- Carries a tiny camera on a quadcopter's nose and lets it be tilted by hand from level to 30 degrees up. It must hold any angle against the rotors' vibration and stop at both ends.
- Datum: the flat ledge of the body, z = 0; y = 0 is the craft's middle; x = 0 is midway between its front and rear arms, and the nose points to -x.
- The ledge lies in a recess 16 mm wide. A 2.2 mm tapping screw, head 4.2 mm across, goes into it at x = -99.5, y = -4.
- Camera: 7 x 7 mm, 1.2 g, with an M2 thread in one side as its pivot. The body reaches 3.5 mm ahead of the pivot, 5 mm behind and 1.8 mm below.
- An M2 x 6 screw with a spring washer presses the camera sideways with 30 N.
- Outdoors, -20 to +40 °C; 200 needed yearly.

One ear is enough for a camera of 1.2 g, and it leaves the other side free for the mounting screw. The ear is 2 mm thick with a 2.2 mm hole. The washer's 30 N clamps the camera against it, so friction holds the angle.

The stops come from the pivot's height. At 30 degrees the camera's heel sinks 5 × sin 30° + 1.8 × cos 30° = 4.06 mm below the pivot, so I set the pivot 4.06 mm above the foot and the heel lands on it. When level, the camera rests on a small pad 2.3 mm high near its front.

The foot is 15.4 mm wide, 0.3 mm less than the recess on each side, which keeps it from turning on its single screw. It is 3.2 mm thick.

I print it in PETG, lying on the ear's outer face. The layers then run up through the ear's root, where a sideways knock on the camera bends it. The screw's pull only squeezes the ear between washer and camera.

The part in CadQuery (millimetres):

```python
"""Camera mount. Built in place along x and y; its foot lies on z = 0."""

import math
import cadquery as cq

FIT = 0.3
LEDGE_W = 16
FOOT_X, FOOT_W, FOOT_T, FOOT_R, FOOT_SCREW = (-105.5, -93.2), LEDGE_W - 2 * FIT, 3.2, 4, (-99.5, -4)
CAMERA, CAMERA_L, CAMERA_HEEL, CAMERA_UNDER, CAMERA_PIVOT_X, CAMERA_TILT = 7, 3.5, 5, 1.8, -98.5, 30  # its width and height; ahead of, behind and under the pivot
EAR_T = 2
EAR_R = 3.2
CAMERA_RISE = CAMERA_HEEL * math.sin(math.radians(CAMERA_TILT)) + CAMERA_UNDER * math.cos(math.radians(CAMERA_TILT))  # the heel meets the foot at full tilt
CAMERA_Y = FOOT_W / 2 - EAR_T - CAMERA / 2

pivot = (CAMERA_PIVOT_X, FOOT_T + CAMERA_RISE)
foot = (
    cq.Workplane("XY", origin=(FOOT_X[0], 0, 0))
    .box(FOOT_X[1] - FOOT_X[0], FOOT_W, FOOT_T, centered=(False, True, False))
    .edges("|Z and <X").fillet(FOOT_R)
    .edges("|Z and >X").fillet(1)
    .faces(">Z").edges().fillet(0.8)
    .faces(">Z").workplane(origin=(*FOOT_SCREW, FOOT_T)).hole(2 * 1.2)
)

# the ear
ear = (
    cq.Workplane("XZ", origin=(0, FOOT_W / 2, 0))
    .moveTo(pivot[0] - EAR_R, FOOT_T / 2)
    .lineTo(pivot[0] + EAR_R, FOOT_T / 2)
    .lineTo(pivot[0] + EAR_R, pivot[1])
    .threePointArc((pivot[0], pivot[1] + EAR_R), (pivot[0] - EAR_R, pivot[1]))
    .close()
    .moveTo(*pivot)
    .circle(1.1)
    .extrude(EAR_T)
)

# the camera rests level on this pad
pad = (
    cq.Workplane("XY", origin=(CAMERA_PIVOT_X - CAMERA_L + 1.5, CAMERA_Y, FOOT_T))
    .box(2, 4, CAMERA_RISE - CAMERA_UNDER, centered=(True, True, False))
)

result = foot.union(ear).union(pad)
```
